In a powered prosthetic knee, this link joins the crank on the knee head to a sliding crosshead.

- Two parallel 6 mm pins, 33 mm apart. Each runs in a bought composite bush, 6 × 8 × 8 mm, pressed into the link.
- Both forks are 8.4 mm wide inside.
- With the knee straight, an 8 mm shaft crosses parallel to the pins. Its centre is 7.5 mm beside the line between them and, measured along that line, 16.3 mm from the crank's pin. At every other angle it is further off.
- Worst load: 6.9 kN in compression, on a stair. In tension, up to 4.4 kN. Both recur with use.
- The link tips between 5 and 21° from the slide's direction.
- Damp air, −10 to 40 °C, no greasing.
- 100 a year.

The shaft decides the shape. Its surface is 7.5 − 4 = 3.5 mm from the line of force, so a straight shank can be 6 mm wide and still clear it by 0.5 mm. The forks allow 8 mm of thickness, with 0.2 mm of play on each side.

That leaves 48 mm² for 6.9 kN, or 144 MPa, again and again. This is close to what high-strength aluminium bears in fatigue, so I choose quenched and tempered 42CrMo4, nickel plated against rust.

The eyes are 13 mm across with 8 mm bores, a wall of 2.5 mm round each bush. In tension, 4.4 kN on 2 × 2.5 × 8 mm makes 110 MPa. Fillets of 5.5 mm lead from eye to shank and end before the place where the shaft passes.

The outline is flat, so it is milled from bar, and both eyes are reamed in one set-up to keep the pins parallel. Small chamfers lead the bushes in.

The part in CadQuery (millimetres):

```python
"""Connecting rod."""

import math

import cadquery as cq

ROD_LENGTH = 33
EYE_R = 6.5
EYE_BORE = 8
ROD_W = 8
ROD_SHANK = 6
ROD_FILLET = 5.5
LEAD_IN = 0.3

eyes = [(0, 0), (ROD_LENGTH, 0)]
# where the shank's sides meet the eye's circle
neck = math.sqrt(EYE_R**2 - (ROD_SHANK / 2) ** 2)

rod = (
    cq.Workplane("XY")
    .workplane(offset=-ROD_W / 2)
    .moveTo(neck, ROD_SHANK / 2)
    .lineTo(ROD_LENGTH - neck, ROD_SHANK / 2)
    .threePointArc((ROD_LENGTH + EYE_R, 0), (ROD_LENGTH - neck, -ROD_SHANK / 2))
    .lineTo(neck, -ROD_SHANK / 2)
    .threePointArc((-EYE_R, 0), (neck, ROD_SHANK / 2))
    .close()
    .extrude(ROD_W)
    .edges("|Z")
    .fillet(ROD_FILLET)
    .faces(">Z")
    .workplane(origin=(0, 0, 0))
    .pushPoints(eyes)
    .hole(EYE_BORE)
)
rod = rod.edges("%CIRCLE").edges(cq.selectors.RadiusNthSelector(0)).chamfer(LEAD_IN)

result = rod
```
